- Closes the hub of a printed belt pulley and stops its bearings from creeping out.
- Datum: the pulley's outer face.
- The pulley has a recess there, 20 mm across and 2 mm deep. Behind its floor the plastic is solid to 8 mm deep, beyond 4.5 mm from the axis.
- The first bearing lies flush with the recess's floor. Its outer ring, 9 mm across, turns with the pulley; its inner ring, 5.6 mm across, stands still.
- A fixed 4 mm stud ends level with the datum. A retaining clip 7 mm across sits on it inside the recess.
- The part turns with the pulley and must not touch stud or clip.
- It must come off for service. Bearing thrust is a few newtons.
- Outside it is in view, with no limit on room.
- 100 a year.

Only the bearing's turning outer ring may be touched. A spigot 19.6 mm across and 2 mm high centres the cover in the recess and reaches the bearing. A pocket of 7.6 mm inside it clears the clip, and leaves a rim that covers the 9 mm ring by 0.7 mm all round. The pocket goes 0.4 mm past the face, and a 4.5 mm hole continues outward in line with the stud.

Outside, the cover is a low hub: 27 mm across at its foot, 20 mm at its top and 3 mm high. The flat top seats two 2.2 mm tapping screws, 7 mm either side of the axis. They bite into the pulley's solid plastic and come out again for service. A 2 mm hole lies 11 mm from the axis.

With so little load, PETG is enough, and printing needs no tool. The cover is printed solid, on its outer face. Layers of 0.1 mm keep the steps on the shallow cone small.

CAD program (build123d, mm):

```python
"""Pulley cover. The step pulley's raised hub, which keeps its bearings in."""

from build123d import *

CLEARANCE = {2.2: 2.5, 2.5: 2.9, 2.9: 3.3, 3: 3.4, 4: 4.5, 5: 5.5}
STEP_COVER = (19.6, 2)
STEP_HUB = (13.5, 10, 3)
STEP_SCREW_R = 7
ADD = Mode.ADD
CUT = Mode.SUBTRACT
UP, DOWN = (Align.CENTER, Align.CENTER, Align.MIN), (Align.CENTER, Align.CENTER, Align.MAX)


def rod_z(d, zs, spots=((0, 0),), mode=ADD):
    with Locations(*[(x, y, sum(zs) / 2) for x, y in spots]):
        Cylinder(d / 2, abs(zs[1] - zs[0]), mode=mode)


def pair(spot):
    return [(-spot[0], spot[1]), spot]


(foot, top, high), rim = STEP_HUB, 0.7
with BuildPart() as cover:
    with Locations((0, 0, -rim)):
        Cone(top, foot, high - rim, align=DOWN)
        Cylinder(foot, rim, align=UP)
    rod_z(STEP_COVER[0], (0, STEP_COVER[1]))
    rod_z(7.6, (-0.4, STEP_COVER[1]), mode=CUT)  # the E-clip
    rod_z(4.5, (-high, 0), mode=CUT)
    rod_z(CLEARANCE[2.2], (-high, STEP_COVER[1]), pair((STEP_SCREW_R, 0)), CUT)
    rod_z(2, (-high, 0), [(top + 1, 0)], CUT)

result = cover.part
```
